- One of four feet on which a 3.5 kg quadcopter lands, its battery included; it sits under an arm's end, below the motor.
- Datum: the arm's flat underside, z = 0, on the motor's axis; x runs along the arm.
- The four M4 motor screws pass through it at (±10.6, ±10.6) mm, with heads 7.6 mm across. Steel sleeves, 6 mm outside and 1.5 mm long, sit under the heads against the arm, and must stay in the foot while it is handled.
- The body's lowest screw heads hang 4.65 mm below the datum and must not touch the ground.
- Load: the full weight, 34 N, on one foot, with landing knocks.
- Mats and hard ground, dry. 2,000 a year.

A landing foot should give and not crack, which suits TPU, and 2,000 a year repay a small injection mould. It is 11 mm high, so the body's screw heads stay 6.35 mm off the ground.

The motor screws must not clamp on soft plastic alone, or they would work loose. They clamp through the steel sleeves. The flange is 1.8 mm thick against the sleeves' 1.5 mm, so the heads also squeeze it by 0.3 mm. Its holes are 5.7 mm, which grips the 6 mm sleeves.

The body is 29 × 12 mm at the flange, 0.8 mm clear of the screw heads, and tapers to 24 × 9 mm at the sole, which also lets it leave the mould. It is cored from the arm's side to walls of about 3 mm and a 2.5 mm floor, for even cooling and some spring. On the flat of the sole 34 N makes about 0.2 MPa.

CAD program (build123d, mm):

```python
"""Foot. z = 0 lies against the arm."""

import math
from build123d import *

FOOT_H = 11
MOTOR_PCD = 30
FOOT_FLANGE, FOOT_EAR, FOOT_TOP, FOOT_SOLE, FOOT_WALL = 1.8, 9, (29, 12), (24, 9), 2.5
SPACER_D = 6
SPACER_PRESS = 0.3


def both(*spots):
    """Each spot on the left and on the right."""
    return [(x, side * y) for x, y in spots for side in (-1, 1)]


def square(pitch, x=0):
    return both((x - pitch / 2, pitch / 2), (x + pitch / 2, pitch / 2))


MOTOR_HOLES = square(MOTOR_PCD / math.sqrt(2))


def drill(spots, diameter):
    """Through holes along z, as a sketch."""
    with BuildSketch() as holes:
        with Locations(*spots):
            Circle(diameter / 2)
    return holes.sketch


with BuildPart() as foot:
    with BuildSketch():
        for angle in (45, -45):
            SlotCenterToCenter(MOTOR_PCD, FOOT_EAR, rotation=angle)
        SlotOverall(FOOT_TOP[0] + 2, FOOT_TOP[1] + 2)
    extrude(amount=-FOOT_FLANGE)
    for size, z in ((FOOT_TOP, -FOOT_FLANGE), (FOOT_SOLE, -FOOT_H)):
        with BuildSketch(Plane.XY.offset(z)):
            RectangleRounded(*size, 4)
    loft()
    fillet(foot.edges().group_by(Axis.Z)[0], 1)
    for size, z in ((FOOT_TOP, 0), (FOOT_SOLE, FOOT_WALL - FOOT_H)):  # cored out
        with BuildSketch(Plane.XY.offset(z)):
            RectangleRounded(size[0] - 2 * FOOT_WALL, size[1] - 2 * FOOT_WALL, 1.5)
    loft(mode=Mode.SUBTRACT)
    extrude(drill(MOTOR_HOLES, SPACER_D - SPACER_PRESS), -FOOT_FLANGE, mode=Mode.SUBTRACT)

result = foot.part
```
